- Lower half of a slide-in battery's housing. Datum: x forward, y left, z up.
- Upper half meets it at z 33.8 and mirrors its depth; the two are joined for good. An end cap closes the rear at x -44.5.
- Tunnel in the aircraft: floor rails at z 12.95, two pairs of side guides, at x -30.5 to -27.5 and 21.5 to 24.5, standing at y ±21 at their foot (z 11.6) and leaning out to ±21.23 at z 33.8, plug face at x 66.05, its blades 0.56 thick, 3 apart and reaching back to x 60. The pack is pushed in blind from behind.
- Contents: four pouch cells, 98 x 37 x 8.9, stacked flat, 288 g in all; a foam pad of 2.4 above and below the stack, to be squeezed by a quarter.
- Circuit board: 38 wide, 38.6 high, 1 thick, upright at x 58.5 to 59.5, held at its corners.
- Its socket, 20 x 6, faces forward at z 19.5 and must stay reachable.
- Enclosure rated UL 94 V-0; knocks in a bag.
- 150,000 a year.

Lithium cells and the V-0 rating point to flame-retardant polycarbonate, which is also tough in a drop and welds to itself.

The height adds up from the cells. With 1.2 mm walls the two halves leave 39.2 mm inside; four cells take 35.6, and the two foams share 3.6, squeezed from 2.4 to 1.8 each. The underside is at z 13, just 0.05 mm above the rails, and the half width of 20.9 leaves 0.33 mm to each guide at z 33.8. The board has another 0.35 mm to each side wall, as its slot holds it only fore and aft. The guides end well behind the plug, so the pack can also skew: 0.66 mm over the 55 mm between their far ends, which adds 0.43 mm where the socket meets the blades at x 60. So the socket can arrive 0.33 + 0.43 + 0.35 = 1.1 mm to one side of its plug, and the case alone does not bring them in line. A lead-in for that would open each mouth to 2.8 of the 3 mm from blade to blade, and leave no wall between them. So before the mould is cut, each side wall must get a rib that reaches in to y 19.1 beside the board, just above its rounded corner. That leaves the board 0.1 mm and the socket 0.9 mm, and plug and socket must be a pair whose lead-in takes at least 0.9 mm sideways.

To find the tunnel blind, the front is chamfered over 4 mm: 2 mm at each side and 1.6 below.

Pairs of small ribs in the lower corners make a 1.2 mm slot for the board. A window of 20.2 by 6.2 mm clears the socket. Along each side a tongue 0.6 mm high locates the other half for welding. The side walls lean 0.35 mm so that the part leaves the mould.

CAD program (CadQuery, mm):

```python
"""Lower case."""

import cadquery as cq

COVE = 0.6  # radius inside the nose, between front wall and chamfer
LATCH_X = -44.5
PACK_HALF = 20.9
PACK_Z = (13, 54.6)
PACK_FRONT = 66
PACK_WALL = 1.2
PACK_MID = sum(PACK_Z) / 2
PACK_BOARD_X = 58.5
PLUG_Z = 19.5
PACK_LEAD_IN = (4, 2, 1.6)


def pack_half(wall=0.0):
    """The lower half of the case, or the room in it; its nose is chamfered all round, to find the tunnel."""
    height, half, front = (PACK_Z[1] - PACK_Z[0]) / 2 - wall, PACK_HALF - wall, PACK_FRONT - wall
    long, aside, down = PACK_LEAD_IN
    top, bottom = PACK_MID + bool(wall), PACK_MID - height
    back = LATCH_X - bool(wall)

    section = (
        cq.Workplane("YZ", origin=(-50, 0, 0))
        .polyline([(half, top), (half - 0.35, bottom), (0.35 - half, bottom), (-half, top)])
        .close()
        .extrude(120)
        .edges("|X and <Z")
        .fillet(2.6 - wall)
    )
    side = (
        cq.Workplane("XZ")
        .polyline([
            (back, PACK_MID + 2),
            (front, PACK_MID + 2),
            (front - 0.4, bottom + down),
            (front - 2 * long, bottom - down),
            (back, bottom - down),
        ])
        .close()
        .extrude(30, both=True)
    )
    if wall:
        side = side.edges("|Y").edges(">>X[-2]").fillet(COVE)
    plan = (
        cq.Workplane(cq.Plane(origin=(0, 0, PACK_MID + 2), xDir=(1, 0, 0), normal=(0, 0, -1)))
        .polyline([
            (front + long, half - 2 * aside),
            (front - 2 * long, half + aside),
            (-60, half + aside),
            (-60, -half - aside),
            (front - 2 * long, -half - aside),
            (front + long, 2 * aside - half),
        ])
        .close()
        .extrude(25, taper=1)
    )
    return section.intersect(side).intersect(plan)


case = pack_half().cut(pack_half(PACK_WALL))

# slot for the pack board
ribs = (
    cq.Workplane("XY", origin=(0, 0, PACK_MID - 18.6))
    .pushPoints([(PACK_BOARD_X + x, y) for x in (-0.65, 1.65) for y in (-18.8, 18.8)])
    .box(1.1, 3, 3.2)
    .intersect(pack_half(0.5))
)
case = case.union(ribs)

# a tongue along each side locates the halves for welding
inner, outer = PACK_HALF - PACK_WALL + 0.02, PACK_HALF - 0.6
tongue = (
    cq.Workplane("XY")
    .box(PACK_FRONT - 6.5 - (LATCH_X + 2), outer - inner, 0.9, centered=False)
    .edges(">Y and >Z")
    .fillet(0.25)
    .translate((LATCH_X + 2, inner, PACK_MID - 0.3))
)
case = case.union(tongue).union(tongue.mirror("XZ"))

plug_window = cq.Workplane("XY", origin=(65.5, 0, PLUG_Z)).box(5, 20.2, 6.2)

result = case.cut(plug_window)
```
